- Front window of a robot's depth camera; it must hide the camera's body and leave its lenses free.
- Datum: the window's centre; x runs across the chest.
- Opening in the white shell: 114 x 19 mm with round ends. A ledge 2 mm wide runs round it, 3.1 mm below the skin in the middle; it falls back 3 mm at the ends.
- The shell's skin curves back by about 4 mm at the opening's ends.
- A notch in the opening's top edge, at x 5, takes the stub of the window's gate. It is 7 mm wide and 0.7 mm high, and begins 1.3 mm behind the skin's middle, so that it stays hidden.
- Lenses, on the centre line: three of 9 mm at x -38, 20 and 38; one oval, 16 x 9 mm, at x -9. Their tips lie 2.4 mm behind the skin's middle.
- No load but a visitor's finger and a cleaning cloth.
- 1,000 a year.

A curved strip with four holes, needed a thousand times a year, is a small moulding. Dark polycarbonate hides the camera's body and stands up to fingers and cleaning. The gate is on the top edge at x 5, where the shell's notch takes its stub.

Without draft, the edges and holes would drag in the mould. Both have 1 degree, which is 0.05 mm over their 3 mm: the outline narrows toward the face and the holes widen toward the back, so that no clearance shrinks.

The window is 113.8 x 18.8 mm where it is widest, at the back of its ends, and there 0.1 mm from the opening's edge. With the draft, this gap grows to 0.2 mm at the middle of the face. It is 3 mm thick on a ledge 3.1 mm deep, which leaves 0.1 mm for the adhesive and brings its face level with the skin in the middle. The face is one arc of about 536 mm radius. It falls back 3 mm at the ends, as the ledge does; the chest falls about 4, so the window's ends stand slightly proud.

The lenses look through open holes, so no plastic lies in front of them to blur or reflect. Each hole is 1 mm larger than its lens at the face: three of 10 mm and an oval of 17 x 10 mm. At the back they are up to 0.2 mm wider. The lens tips end inside the holes, 0.7 to 2.4 mm behind the face, where a cloth passes over them.

The part in FreeCAD (millimetres):

```python
"""Chest window, in the robot's coordinates: x runs to the right as seen from the front, z up from the floor.
The window's centre is at x 0, z 740; the middle of its face is at y -134.4 and looks toward -y."""

import math
import FreeCAD as App
import Part
from FreeCAD import Vector

Y, Z = Vector(0, 1, 0), Vector(0, 0, 1)
WALL = 3
BOND_GAP = 0.1
WAIST_Z, COLLAR_Z = 410, 877
TORSO = [(WAIST_Z, 121, -115, 115, 2.6), (422, 126, -120, 119, 2.6), (445, 130, -124, 122, 2.6), (510, 137, -129, 125, 2.7), (590, 145, -133, 127, 2.8),
         (700, 147, -135, 127, 2.8), (820, 144, -131, 122, 2.7), (COLLAR_Z, 140, -126, 112, 2.5)]
WINDOW, WINDOW_Z, WINDOW_LENSES, WINDOW_LENS_D, WINDOW_OVAL = (114, 19), 740, (-38, 20, 38), 9, (-9, 16)  # oval: x, width
WINDOW_DRAFT = 1  # degrees, on the edges and the holes


def rod(start, way, d, length, draft):
    """A pin, boss or bore from start along way; with draft it widens as it goes."""
    d_end = d + 2 * length * math.tan(math.radians(draft))
    return Part.makeCone(d / 2, d_end / 2, length, start, way)


def pill(start, way, size, length, grow):
    """A prism with round ends, upright and wider than high, from start along way; grow widens it as it goes."""
    def end(more, centre):
        r = size[1] / 2 + more
        s = (size[0] - size[1]) / 2

        def at(x, z):
            return centre + Vector(x, 0, z)
        return Part.Wire([
            Part.LineSegment(at(-s, -r), at(s, -r)).toShape(),
            Part.Arc(at(s, -r), at(s + r, 0), at(s, r)).toShape(),
            Part.LineSegment(at(s, r), at(-s, r)).toShape(),
            Part.Arc(at(-s, r), at(-s - r, 0), at(-s, -r)).toShape(),
        ])
    return Part.makeLoft([end(0, start), end(grow, start + way * length)], True, True)


def blend(rows, z):
    """The row at z, on curves that pass through the rows and never overshoot them."""
    rates = [[(v - u) / (b[0] - a[0]) for u, v in zip(a, b)] for a, b in zip(rows, rows[1:])]
    slopes = [rates[0], *([2 * p * q / (p + q) if p * q > 0 else 0 for p, q in zip(a, b)] for a, b in zip(rates, rates[1:])), rates[-1]]
    k = max(i for i, row in enumerate(rows) if row[0] < z)
    h = rows[k + 1][0] - rows[k][0]
    t = (z - rows[k][0]) / h
    return [(1 + 2 * t) * (1 - t) ** 2 * a + t * (1 - t) ** 2 * h * p + t * t * (3 - 2 * t) * b + t * t * (t - 1) * h * q
            for a, b, p, q in zip(rows[k], rows[k + 1], slopes[k], slopes[k + 1])]


def skin_y(rows, z, side):
    """Where the middle of the front (-1) or back (1) lies at z."""
    return blend(rows, z)[2 if side < 0 else 3]


def window_face(inset):
    """All that lies behind the chest window's face."""
    y = skin_y(TORSO, WINDOW_Z, -1) + inset
    z = WINDOW_Z - 30
    left, middle, right = Vector(-80, y + 6, z), Vector(0, y, z), Vector(80, y + 6, z)
    front = Part.Arc(left, middle, right).toShape()
    back = Part.makePolygon([right, Vector(80, -100, z), Vector(-80, -100, z), left])
    return Part.Face(Part.Wire([front] + back.Edges)).extrude(Z * 60)


def window_lenses(y, more, length, draft):
    """The depth camera's three round lenses and its oval one, from y toward the back; with draft they widen as they go."""
    d, (at, wide) = WINDOW_LENS_D + more, WINDOW_OVAL
    return [*(rod(Vector(x, y, WINDOW_Z), Y, d, length, draft) for x in WINDOW_LENSES),
            pill(Vector(at, y, WINDOW_Z), Y, (wide + more, d), length, length * math.tan(math.radians(draft)))]


# The outline starts just behind the window's ends and narrows toward the face
window = pill(Vector(0, -128, WINDOW_Z), -Y, [v - 2 * BOND_GAP for v in WINDOW], 10, -10 * math.tan(math.radians(WINDOW_DRAFT)))
window = window.common(window_face(0))
window = window.cut(window_face(WALL))
for lens in window_lenses(-135, 1, 10, WINDOW_DRAFT):  # from just before the face to the back
    window = window.cut(lens)

result = window
Part.show(result)
```
